This double gear takes the drive from a servo's motor to the next wheel. Heights are from its underside; all teeth have a 25° pressure angle and 0.05 mm backlash.

- Turns freely on a hard 1.2 mm pin, standing on a 2.3 mm collar.
- Driven at 6.4 mm centres on the −x side by a brass pinion: 7 teeth, module 0.3, shift 0.55, tip 2.9 mm, root 1.68 mm. Reduction 5.29.
- Drives at 6.8 mm centres on the +x side a wheel of 37 teeth: module 0.3, shift −0.96, tip 11.06 mm, root 9.76 mm, from 1.05 to 2.35 mm high. Reduction 3.7; 7 N on its teeth at the stall.
- Another gear stands on its top at 2.6 mm.
- Room 11.4 mm across. Up to 3,200 rpm, −10 to 50 °C, 100,000 a year.

Speed is high here and force low, so slipperiness counts for more than strength. Acetal runs well on steel and brass. With a form factor of 0.4 the small teeth bear 7/(1.3 x 0.3 x 0.4) = 45 MPa at the stall. Acetal yields at about 65 at room temperature, but at only about 50 at 50 °C, so the hot teeth have just a tenth to spare. That is thin for so rough a sum: before the gear is released, servos with gears from the first shots must be stalled at 50 °C and their small teeth checked for bending. If any have bent, homopolymer acetal, about a tenth stronger and just as slippery, is to be tried next.

The ratios give 37 and 10 teeth. The large wheel's profile is shifted in by 1.17, which keeps its tip to 11.02 mm within the room. It is 0.8 mm thick and ends 0.25 mm under the next wheel. The small teeth run up to 2.6 mm, where they carry the gear above.

The bore has 0.02 mm of play and a small lead-in. Three gates feed the moulding evenly, so that it stays round. Their marks lie in dimples 0.25 mm deep, just outside the collar.

The part in build123d (millimetres):

```python
"""First gear."""

from collections import namedtuple
from math import acos, cos, degrees, pi, radians, sin, tan
from build123d import *

FINE_LEAD_IN = 0.15
PIN_D = 1.2
RUN_PLAY = 0.02  # of a plastic bore on its ground steel shaft
Teeth = namedtuple("Teeth", "count shift tip_d root_d")
Stage = namedtuple("Stage", "module face backlash pinion wheel")
STAGES = [
    Stage(0.3, 0.8, 0.05, Teeth(7, 0.55, 2.9, 1.68), Teeth(37, -1.17, 11.02, 9.76)),
    Stage(0.3, 1.3, 0.05, Teeth(10, 0.2, 3.69, 2.42), Teeth(37, -0.96, 11.06, 9.76)),
    Stage(0.4, 2.3, 0.04, Teeth(8, 0.4, 4.2, 2.48), Teeth(26, -0.4, 10.96, 9.22)),
    Stage(0.5, 4.8, 0.03, Teeth(7, 0.22, 4.65, 2.58), Teeth(20, -0.12, 10.84, 8.72)),
]
PRESSURE_ANGLE = 25
GEAR_GAP = 0.25
FIRST_Z = 19.4
WHEEL_Z = [FIRST_Z + sum(stage.face + GEAR_GAP for stage in STAGES[:k]) for k in range(4)]  # the undersides of the four wheels
GATES, GATE_RINGS = 3, [1.7, 3, 3, 3.6]  # the pin gates in each wheel's underside, and the radii that they stand on
DIMPLE_D, DIMPLE_FLOOR_D, DIMPLE_H = 1, 0.8, 0.25  # each gate's mark lies sunk in a dimple
UP = (Align.CENTER, Align.CENTER, Align.MIN)


def polar(radius, angle):
    return radius * cos(radians(angle)), radius * sin(radians(angle))


def gear_outline(stage, teeth, turn):
    """Involute teeth with fully round roots; the first tooth points along turn."""
    alpha, pitch_r, step = radians(PRESSURE_ANGLE), stage.module * teeth.count / 2, 360 / teeth.count
    base_r, tip_r, root_r = pitch_r * cos(alpha), teeth.tip_d / 2, teeth.root_d / 2
    thickness = stage.module * (pi / 2 + 2 * teeth.shift * tan(alpha)) - stage.backlash / 2
    start_r = max(root_r + 0.42 * stage.module, base_r)

    def half_angle(r):
        pressure = acos(min(base_r / r, 1))
        return degrees(thickness / (2 * pitch_r) + tan(alpha) - alpha - tan(pressure) + pressure)

    flank = [start_r + (tip_r - start_r) * (k / 5) ** 1.5 for k in range(6)]
    with BuildSketch() as outline:
        with BuildLine():
            for k in range(teeth.count):
                middle = turn + k * step
                for side in (-1, 1):
                    Spline(*[polar(r, middle + side * half_angle(r)) for r in flank])
                ThreePointArc(*[polar(tip_r, middle + side * half_angle(tip_r)) for side in (-1, 0, 1)])
                ThreePointArc(polar(start_r, middle + half_angle(start_r)), polar(root_r, middle + step / 2), polar(start_r, middle + step - half_angle(start_r)))
        make_face()
    return outline.sketch


def pinion_outline(k, facing):
    return gear_outline(STAGES[k], STAGES[k].pinion, facing)


def wheel_outline(k, facing):
    """A gap between two teeth faces the pinion."""
    return gear_outline(STAGES[k], STAGES[k].wheel, facing + 180 / STAGES[k].wheel.count)


k = 0
wheel_faces = 180
pinion_faces = 0
shaft_d = PIN_D
height = WHEEL_Z[2] - WHEEL_Z[0]

bore_r = (shaft_d + RUN_PLAY) / 2
with BuildPart() as gear:
    extrude(wheel_outline(k, wheel_faces), STAGES[k].face)
    extrude(pinion_outline(k + 1, pinion_faces), height)
    Cylinder(bore_r, height, align=UP, mode=Mode.SUBTRACT)
    Cone(bore_r + FINE_LEAD_IN, bore_r, FINE_LEAD_IN, align=UP, mode=Mode.SUBTRACT)
    with PolarLocations(GATE_RINGS[k], GATES):
        Cone(DIMPLE_D / 2, DIMPLE_FLOOR_D / 2, DIMPLE_H, align=UP, mode=Mode.SUBTRACT)

result = gear.part
```
